Please design the piece that keeps a robot's cables off the steel tube they rise through. The bundle is 34 across, loose and greased, and twists 170° each way, all day.

Take the lower face of the tube's flange as z = 0, with z up. The tube's bore is 54, with a chamfer of 2 at its lower edge, and ends at z = 150. Above it the cables pass a hole of 64 in the turning turret, whose edge ends at about z = 160; they mustn't touch that edge either. Tube and flange stand still.

The flange is 79 across. On a 71 circle it has four M3 threads, and midway between them four M4 screw heads, 7 across and 4 high, stand down from it. The hole in the base round the flange is 92 across. Cables enter from below, held upright on the tube's axis by a clip at z = -146. Fitting is from below. Yearly need: 1,500.

Cables that rub all day want a smooth, tough, slippery wall, and 1,500 a year carries a mould. So this is one PA6 moulding: a thin tube with a flange.

The tube is 168 long. It stands 18 out of the steel tube and passes the turret's edge, so the cables meet only plastic there. It is 53.7 across at the flange, 0.15 a side inside the bore, and tapers by 0.55° a side. Inside and outside taper alike, which keeps the wall at 1.6 and lets the core draw. The narrow end still has 47 clear for a bundle of 34.

Where the cables enter, the mouth has a radius of 3.5. The upper inner edge has 1.

The flange is 88 across and 2 thick, inside the 92 hole. Four holes of 3.4 take the M3 screws. Four windows of 8.5 let the M4 heads through, so the flange lies flat.

CAD program (CadQuery, mm):

```python
"""J1 liner."""

from math import radians, tan
import cadquery as cq

CLEARANCE = {3: 3.4}

# A plastic tube that keeps cables off a steel bore. Its flange's face lies on z = 0, and it narrows along z.
LINER_WALL, LINER_FLANGE, LINER_MOUTH, LINER_WINDOW, LINER_SLOPE = 1.6, 2, 3.5, 8.5, tan(radians(0.55))
TUBE_CIRCLE = 71
across, length, flange = 53.7, 168, 88

root, rim = across / 2, flange / 2
end = root - length * LINER_SLOPE  # the outer radius of the narrow end

tube = (
    cq.Workplane("XZ")
    .polyline([
        (root - LINER_WALL, -LINER_FLANGE),
        (rim, -LINER_FLANGE),
        (rim - 0.1, 0),
        (root, 0),
        (end, length),
        (end - LINER_WALL, length),
    ])
    .close()
    .revolve(360, (0, 0, 0), (0, 1, 0))
)

# the mouth, the root of the flange and the inner edge of the narrow end
inner = cq.selectors.RadiusNthSelector(0)
tube = tube.faces("<Z").edges(inner).fillet(LINER_MOUTH)
tube = tube.faces("|Z").faces(">Z[1]").edges(inner).fillet(1)
tube = tube.faces(">Z").edges(inner).fillet(1)

tube = (
    tube.copyWorkplane(cq.Workplane("XY"))
    .polarArray(TUBE_CIRCLE / 2, 0, 360, 4)
    .circle(CLEARANCE[3] / 2)
    .cutBlind(-LINER_FLANGE)
    # for the heads of other screws
    .polarArray(TUBE_CIRCLE / 2, 45, 360, 4)
    .circle(LINER_WINDOW / 2)
    .cutBlind(-LINER_FLANGE)
)

result = tube
```
